A circuit board is clamped by a plate that two rollers push up from below. I need the piece that carries one roller on the drive shaft.

Measure along the shaft from the flange of its bush. The shaft is 7.96 mm in diameter and has a flat 0.4 deep and 8 long, centred 6.2 mm from the flange. The flat faces away from the roller's offset and must keep both pieces in step. The roller is a 40 x 52 x 7 ball bearing with its middle 15.7 mm from the flange. Nothing but the roller may touch the plate.

Half a turn has to move the plate by at least 23.6 mm. With a narrow board, one roller bears up to 140 N. It turns slowly, a few times a minute, and must come off the shaft for service. 300 a year.

Half a turn moves an eccentric by twice its throw, so 23.6 mm needs at least 11.8; I take 12. The torque is then at most 140 N × 12 mm = 1.7 Nm.

The piece is round about the bearing's axis, so it is turned from 6061 bar. The 8 mm bore, 12 mm off centre, is reamed in a jig afterwards. Between this bore and the bearing's seat 20 − 12 − 4 = 4 mm of metal remains.

The seat is 40.01 mm for a light press and 7 mm long. The hub behind it is 43 mm in diameter, which gives the inner ring a shoulder and stays well inside the 52 mm roller. The hub is 12 mm long, which puts the roller in its plane with 0.2 mm left at the bush. An M4 cross hole, 6 mm from the end, takes a set screw that bears on the flat.

The model, in CadQuery:

```python
"""Clamp cam."""

import cadquery as cq

CAM_THROW = 12
CAM_HUB = (43, 12)
ROLLER = (40, 52, 7)
CAM_SCREW_D = 4


def cam_disc():
    (hub, shoulder), seat_r, end = CAM_HUB, ROLLER[0] / 2 + 0.005, CAM_HUB[1] + ROLLER[2]
    return (
        cq.Workplane("XZ")
        .polyline([(0, 0), (hub / 2 - 0.5, 0), (hub / 2, 0.5), (hub / 2, shoulder), (seat_r, shoulder), (seat_r, end - 0.5), (seat_r - 0.5, end), (0, end)])
        .close()
        .revolve(360, (0, 0, 0), (0, 1, 0))
    )


def cam_blank():
    bore = cq.Workplane("XY").center(-CAM_THROW, 0).circle(8 / 2).extrude(CAM_HUB[1] + ROLLER[2])
    return cam_disc().cut(bore)


def make_clamp_cam():
    """Carries a ball bearing under the lift plate; its screw bears on the shaft's flat.
    z runs along the bearing's axis from the hub's end, which stands 0.2 off the bush's flange; the shaft's axis is at x = -12."""
    screw_hole = (
        cq.Workplane("YZ", origin=(-CAM_THROW, 0, CAM_HUB[1] / 2))
        .circle(CAM_SCREW_D / 2)
        .extrude(-CAM_HUB[0])
    )
    return cam_blank().cut(screw_hole)


result = make_clamp_cam()
```
